A gel tank runs at 600 V. Lifting its lid must cut the power within 20 mm, and the lid must lock two lower covers. In mm: x along and y across from the tank's centre, h from its underside.

- Seat: end walls, x ±177 to ±180, y ±25, h 123.
- Two brass sockets, x -164, y ±16: diameter 6 from h 110 to 126.5, diameter 5 up to 143.5. Fixed plugs enter from below, tips at h 121.8; shrouded 4 mm leads from above.
- Combs below reach h 140 within x ±80 and h 131 within x ±162, at y ±30.
- Glass plates reach h 127 within x ±169, out to y ±33. Clamps press on their ends: x ±152 to ±172, y ±33 to ±42, up to h 125; farther out they reach h 116.3.
- Slots 4 wide, x ±181.6, y ±32 to ±42, lead down to the covers' hooks. Shut, their inner corners are at y ±41.8, h 21.5; open, they block the slots up to about h 51.
- Thumb tabs: x ±187 to ±194, y ±15, to h 147.
- Heat and gas escape; fingers stay out.
- Buffer, detergent, 4 to 45 °C.
- 2,000 a year.

Here the lid is the switch. It carries the sockets, so lifting it pulls them off the fixed plugs, which part after 121.8 - 110 = 11.8 mm.

Four legs run down to 17 mm height, past the hooks' inner corners at 21.5 mm, so a shut cover can't swing open. An open cover's hooks catch the legs and hold the lid about 30 mm up, well clear of contact.

Round each socket, a sleeve rises 4 mm above the metal and a shroud reaches 6 mm below it, out of a finger's way. A ring gap takes the lead's shroud. Eleven vents are only 4 mm wide for the same reason.

The middle arches up to 147.5 mm to clear the combs. The ends are 92 mm wide to carry the legs; 74 mm is enough between them. Fingers lift at a lip on each end while thumbs press the tabs, which pass through slots.

Polycarbonate insulates and withstands knocks. Injection moulding forms legs, sleeves and 2.5 mm walls in one piece.

The part in CadQuery (millimetres):

```python
"""Lid. Its origin is at the tank's centre, 117 mm above the tank's underside."""

from math import radians, tan
import cadquery as cq

DRAFT, LEAN = 1, 0.6  # draft angles in degrees
THIN = 2.5
RIB = 1.8
PLAY, BOND = 0.3, 0.05
SIDES = (1, -1)
TANK_X = 180
TOWER_H = 123
PLUG_X = -164
PLUG_W = 16
HOUSE_T = 9
STRIP_T = 14
STRIP_W = 15
LID_X, LID_W, WAIST_X, WAIST_W, LID_R = 209, 46, 141, 37, 28
LID_H, DECK_H, CROWN_H, ARCH_X, ARCH_W = 117, 134.5, 147.5, 146, 35
GRAB_X, GRAB_W, GRAB_LIP, TURRET_D = 212, 18, 25, 23
VENT_L, VENT_WIDTH, VENT_PITCH, VENT_W = 50, 4, 66, 18
LEG_X, LEG_T, LEG_IN, LEG_OUT, LEG_DRAFT = 181.6, 3.8, 32.2, 42.2, 0.5
LEG_H = 17
SOCKET_H, SHROUD_D, SHROUD_H = 126.5, 10, 104
SAFETY_CORE, SAFETY_RING, SAFETY_DEPTH, SAFETY_RECESS = 6.4, 8.6, 16, 4
BANANA_D = 4
SOCKET_D = 6
SOCKET_TUBE = 5
KNURL_L = 8


def slope(angle):
    return tan(radians(angle))


def drafted(x0, x1, y0, y1, h0, h1, radius=0, taper=LEAN):
    """A block that narrows from its outline at h0 to its far end at h1."""
    way = 1 if h1 > h0 else -1
    outline = cq.Sketch().rect(abs(x1 - x0), abs(y1 - y0))
    if radius:
        outline = outline.vertices().fillet(radius).reset()
    plane = cq.Plane(origin=((x0 + x1) / 2, (y0 + y1) / 2, h0), xDir=(1, 0, 0), normal=(0, 0, way))
    return cq.Workplane(plane).placeSketch(outline).extrude(abs(h1 - h0), taper=taper)


def lid_form(inset=0):
    """The lid's outer form or, inset by its wall, the room inside."""
    x, lobe, waist, shift = LID_X - inset, LID_W - inset, WAIST_W - inset, inset * slope(22.5)
    step = (WAIST_X - 2 + shift, waist), (WAIST_X - 2 + shift + lobe - waist, lobe)
    deck, rise, edge = DECK_H - LID_H, CROWN_H - DECK_H, 0.8 if inset else 1.2
    bow = (ARCH_X**2 + rise**2) / (2 * rise)

    quarter = [(x, lobe), step[1], step[0]]
    half = quarter + [(-px, py) for px, py in reversed(quarter)]
    points = half + [(-px, -py) for px, py in half]
    plan = cq.Sketch().polygon(points + points[:1])
    for (px, py), radius in zip(quarter, (LID_R - inset, 12 - inset, 6 + inset)):
        for i in SIDES:
            for j in SIDES:
                corner = cq.selectors.NearestToPointSelector((i * px, j * py, 0))
                plan = plan.vertices(corner).fillet(radius).reset()

    form = (
        cq.Workplane("XY")
        .placeSketch(plan)
        .extrude(deck - inset, taper=DRAFT)
        .faces(">Z")
        .edges()
        .fillet(edge)
    )
    arch = (
        cq.Workplane("XZ")
        .center(0, deck + rise - bow)
        .circle(bow - inset)
        .extrude(LID_W, both=True)
        .intersect(drafted(-ARCH_X - 8, ARCH_X + 8, inset - ARCH_W, ARCH_W - inset, deck - 8, deck + rise + 1, taper=DRAFT))
        .edges(">Z")
        .fillet(edge)
    )
    return form.union(arch)


def lid_leg():
    """Runs down through a slot and locks the lower cover shut."""
    root, tip, x0, x1 = DECK_H - THIN - LID_H, LEG_H - LID_H, LEG_X - LEG_T / 2, LEG_X + LEG_T / 2
    return (
        drafted(x0, x1, LEG_IN, LEG_OUT, root, tip, taper=LEG_DRAFT)
        .faces("<Z")
        .edges("|X")
        .chamfer(2)
        .faces("<Z")
        .edges("|Y")
        .chamfer(0.4)
        .union(drafted(x0, x1, LEG_IN, LID_W - 1.5, root, 0, taper=LEG_DRAFT))
    )


deck, crown, seat = DECK_H - LID_H, CROWN_H - LID_H, SOCKET_H - LID_H
turrets = [(PLUG_X, k * PLUG_W) for k in SIDES]

lid = lid_form().cut(lid_form(THIN))
for i in SIDES:  # finger notch and lip, slot for the thumb tab, and a rib that rests on the body
    lid = (
        lid.union(drafted(i * (LID_X - 2), i * (LID_X + PLAY), -GRAB_LIP, GRAB_LIP, deck - THIN, 0))
        .cut(drafted(i * (LID_X - 6), i * (GRAB_X + 1), -GRAB_W, GRAB_W, 0, deck - THIN, taper=DRAFT))
        .union(drafted(i * (LID_X - 8), i * GRAB_X, -GRAB_LIP, GRAB_LIP, deck - THIN, deck, 2.5, taper=DRAFT))
        .cut(drafted(i * (TANK_X + HOUSE_T - 2.6), i * (TANK_X + STRIP_T + 0.6), -STRIP_W - 0.5, STRIP_W + 0.5, deck, deck - THIN, 0.5))
        .union(drafted(i * (TANK_X - 2.4), i * (TANK_X - 0.6), -22, 22, deck - THIN, TOWER_H - LID_H))
    )

legs = lid_leg().mirror("XZ", union=True)
lid = lid.union(legs).union(legs.mirror("YZ"))

vents = (
    cq.Workplane("XY", origin=(0, 0, deck - THIN))
    .rarray(VENT_PITCH, 2 * VENT_W, 4, 2)
    .slot2D(VENT_L, VENT_WIDTH)
    .rarray(VENT_PITCH + 8, 1, 3, 1)
    .slot2D(VENT_L, VENT_WIDTH)
    .extrude(crown)
)
lid = lid.cut(vents)

# a touch-proof sleeve and nose over the socket, and a shroud below
r, low, floor, nose = TURRET_D / 2, SHROUD_H - LID_H, crown - SAFETY_DEPTH, crown - SAFETY_RECESS + 0.2
ring, core, eye, tube, bore = SAFETY_RING / 2, SAFETY_CORE / 2, BANANA_D / 2 + 0.1, (SOCKET_TUBE + BOND) / 2, (SOCKET_D - BOND) / 2
profile = [
    (r, deck - THIN), (r - 0.3, crown), (ring + 0.3, crown), (ring + 0.1, floor),
    (core + 0.1, floor), (core - 0.05, crown), (eye + 0.1, crown), (eye, nose),
    (tube, nose), (tube + 0.17, seat), (bore, seat), (bore, seat - KNURL_L),
    (bore + 0.3, low + 1.5), (bore + 1, low), (SHROUD_D / 2, low),
    (SHROUD_D / 2 + 0.3, floor - THIN), (ring + RIB, floor - THIN), (ring + RIB + 0.2, crown - THIN),
    (r - 0.3 - THIN, crown - THIN), (r - THIN, deck - THIN),
]
section = (
    cq.Sketch()
    .polygon(profile + profile[:1])
    .vertices(cq.selectors.NearestToPointSelector((r - 0.3, crown, 0)))
    .fillet(0.8)
    .reset()
)
turret = cq.Workplane("XZ").placeSketch(section).revolve(360, (0, 0, 0), (0, 1, 0))

lid = lid.cut(cq.Workplane("XY").pushPoints(turrets).circle(TURRET_D / 2 - 1).extrude(crown))
for x, y in turrets:
    lid = lid.union(turret.translate((x, y, 0)))

result = lid
```
